A 6202 bearing, 35 mm outside, locates a motor's shaft, and its outer ring has to be clamped from behind. The ring's rear face is zero; the housing's face round it lies 0.15 mm lower, with no housing above it out to 55 mm across, and has three M3 threads, 7 mm deep, on a 45 mm circle at 45, 165 and 285 degrees. The inner ring turns, as does a circlip 21.5 mm across behind it. A 56 mm glass disc spins 5 mm behind zero, so the clamp and its fixings must stay below that. A sensor 14 mm wide reaches down to zero at 225 degrees, from radius 22.5 outwards. The shaft pushes rearwards with 340 N. The place is dry, at about 100 °C, and the yearly need is 6,000.

This is a flat clamp, so one press stroke pierces and blanks it from 1.9 mm galvanised sheet, which needs no further coating.

The 29 mm bore keeps it on the outer ring and 3.7 mm clear of the circlip. The ring is 42 mm across, 1.5 mm short of the sensor, and three 9.2 mm lugs carry the screws. They reach 54.2 mm across, inside the clear 55 mm. Button heads 1.65 mm high bring the height to 3.55 mm, which leaves 1.45 mm to the spinning disc.

Because the bearing stands 0.15 mm proud, the screws bend the plate onto it and the clamp stays tight. Each lug takes a third of 340 N, 113 N, on a lever of 5.6 mm from the screw to the bearing's flat face. Across the screw's hole that gives 113 x 5.6 / (5.8 x 1.9² / 6) = 181 MPa from the shaft's load, so the clamp must be tested. Fillets of 2 mm join lugs and ring.

The model, in CadQuery:

```python
"""Bearing retainer."""

import math
import cadquery as cq

RETAINER_D, RETAINER_BORE, RETAINER_T = 42, 29, 1.9
RETAINER_PCD = 45
RETAINER_LUG_D = 9.2
POST_ANGLES = (45, 165, 285)


def polar(r, angle):
    return r * math.cos(math.radians(angle)), r * math.sin(math.radians(angle))


RETAINER_SCREWS = [polar(RETAINER_PCD / 2, a) for a in POST_ANGLES]


def is_lug_corner(edge):
    c = edge.Center()
    return abs(math.hypot(c.x, c.y) - RETAINER_D / 2) < 0.01 and abs(c.y) > 0.01


# A ring with three lugs, which bears on the rear bearing's outer ring only.
retainer = (
    cq.Workplane("XY")
    .circle(RETAINER_D / 2)
    .extrude(RETAINER_T)
    .pushPoints(RETAINER_SCREWS)
    .circle(RETAINER_LUG_D / 2)
    .extrude(RETAINER_T)
    .edges("|Z")
    .filter(is_lug_corner)
    .fillet(2)
    .faces(">Z")
    .workplane(origin=(0, 0, 0))
    .hole(RETAINER_BORE)
    .pushPoints(RETAINER_SCREWS)
    .hole(2 * 1.7)
)

result = retainer
```
